A servo motor stands upright on a robot's column and turns the base axis through this pinion. Measured down from the motor's flange, the shaft is 22 mm across and ends at 40 mm, with a 6 mm key and an M8 thread in its end. The mating wheel has 78 teeth of module 2, sits 100 mm to the side and spans 88 to 108 mm. The stage must reduce by about 3.5:1. A ball bearing of 35 x 62 x 14 mm is available in the housing, from 67 to 81 mm. The motor gives 12 Nm steadily and 26 Nm at peak, at up to 4,350 rpm, in gear oil and in both directions. 900 are needed a year.

A centre distance of 100 mm at module 2 leaves 22 teeth for the pinion, which gives 3.55:1. At peak the teeth push with 26 / 0.022 = 1,180 N, nearly 100 mm from the motor's flange. I therefore put the journal for the 35 mm bearing right behind the teeth, with a 38.5 mm shoulder between them. The bearing takes most of that force off the motor shaft.

The teeth are 22 mm wide and overlap the wheel by 1 mm at each end. Each tooth is thinned by 0.06 mm for play.

The hub slides over the shaft with a keyway. An M8 screw from the toothed end draws it home. Its head sits 44 mm deep in a 15 mm bore, so a screw of ordinary length will do.

The blank is turned, slotted and hobbed from 16MnCr5, then case-hardened for the flanks. Bore and journal are ground true to the teeth afterwards, since hardening moves them.

The keyway runs out into a turned groove at the bore's floor, 28.5 mm across and from 36 to 40 mm from the flange. Without it the slotting tool would strike solid metal, as the keyway's corners reach 28.1 mm across in a 22 mm bore. The groove leaves 2.75 mm of wall in the 34 mm hub, which the peak torque of 26 Nm shears with only 7 MPa.

The model, in CadQuery:

```python
"""A1 pinion."""

import math
import cadquery as cq

CLEAR = {3: 3.4, 4: 4.5, 5: 5.5, 6: 6.6, 8: 9, 10: 11}
PRESS = 0.02
LEAD_IN = 0.5
MOTOR_SHAFT, MOTOR_REACH, MOTOR_KEY = 22, 40, 6
MODULE = 2
PINION_TEETH = 22
BACKLASH = 0.06
WHEEL_AT = 42
PINION_HUB, PINION_SHOULDER, PINION_W, PINION_GAP, PINION_GRIP = 34, 38.5, 22, 10, 25
PINION_BEARING, PINION_OVERHANG = (35, 62, 14), 28  # a 6007 beside the teeth takes the mesh force off the motor
SLOT_ROOM_D, SLOT_ROOM_W = 28.5, 4  # a groove at the bore's floor, in which the tool that slots the keyway runs out
PLATE_UNDER = 307
A1_SEAT = 457


def polar(r, angle):
    return r * math.cos(math.radians(angle)), r * math.sin(math.radians(angle))


A1_PINION_L = A1_SEAT - PLATE_UNDER - WHEEL_AT + 1


def half_tooth(module, teeth, r, backlash):
    """Half the angle that a 20 degree involute tooth takes up at radius r."""
    involute, pressure = lambda a: math.tan(a) - a, math.radians(20)
    base = module * teeth / 2 * math.cos(pressure)
    return math.degrees(math.pi / 2 / teeth - backlash / (module * teeth) + involute(pressure) - involute(math.acos(min(base / r, 1))))


def spur(teeth, width, z0, module=MODULE, backlash=BACKLASH, heights=(-1.25, 1)):
    root, tip = (module * (teeth / 2 + h) for h in heights)
    foot = module * teeth / 2 * math.cos(math.radians(20))
    middle = (foot + tip) / 2
    at_foot, at_middle, at_tip = (half_tooth(module, teeth, r, backlash) for r in (foot, middle, tip))
    gear = cq.Workplane("XY", origin=(0, 0, z0)).moveTo(*polar(root, -at_foot))
    for k in range(teeth):
        angle = 360 * k / teeth
        if k:
            gear = gear.lineTo(*polar(root, angle - at_foot))
        gear = (
            gear.lineTo(*polar(foot, angle - at_foot))
            .threePointArc(polar(middle, angle - at_middle), polar(tip, angle - at_tip))
            .lineTo(*polar(tip, angle + at_tip))
            .threePointArc(polar(middle, angle + at_middle), polar(foot, angle + at_foot))
            .lineTo(*polar(root, angle + at_foot))
        )
    return gear.close().extrude(width)


def turned(profile):
    """Revolves a profile of (radius, z) about z."""
    return cq.Workplane("XZ").polyline(profile).close().revolve(360, (0, 0, 0), (0, 1, 0))


def keyway(bore, z0, z1, width):
    """The keyway of a hub, toward +x."""
    top = bore / 2 + 0.4 * width + 0.3
    return cq.Workplane("XY", origin=(0, 0, z0)).box(top, width, z1 - z0, centered=(False, True, False))


def pinion_hub(length):
    journal, shoulder = (PINION_BEARING[0] + PRESS / 2) / 2, length - PINION_OVERHANG
    return [(0, PINION_GAP), (PINION_HUB / 2, PINION_GAP), (PINION_HUB / 2, shoulder - PINION_BEARING[2] - 2), (journal, shoulder - PINION_BEARING[2]), (journal, shoulder),
            (PINION_SHOULDER / 2, shoulder), (PINION_SHOULDER / 2, length - PINION_W), (0, length - PINION_W)]


def motor_bore():
    """The shaft's seat with its lead-in, and the groove at its floor."""
    r, groove = MOTOR_SHAFT / 2, MOTOR_REACH - SLOT_ROOM_W
    return [(0, PINION_GAP), (r + LEAD_IN, PINION_GAP), (r, PINION_GAP + LEAD_IN), (r, groove),
            (SLOT_ROOM_D / 2, groove), (SLOT_ROOM_D / 2, MOTOR_REACH), (0, MOTOR_REACH)]


length = A1_PINION_L

result = (
    spur(PINION_TEETH, PINION_W, length - PINION_W)
    .union(turned(pinion_hub(length)))
    .cut(turned(motor_bore()))
    .cut(keyway(MOTOR_SHAFT, PINION_GAP, MOTOR_REACH - 3, MOTOR_KEY))
    .faces(">Z")
    .workplane(origin=(0, 0, length))
    .cboreHole(CLEAR[8], 15, length - MOTOR_REACH - PINION_GRIP)
)
```
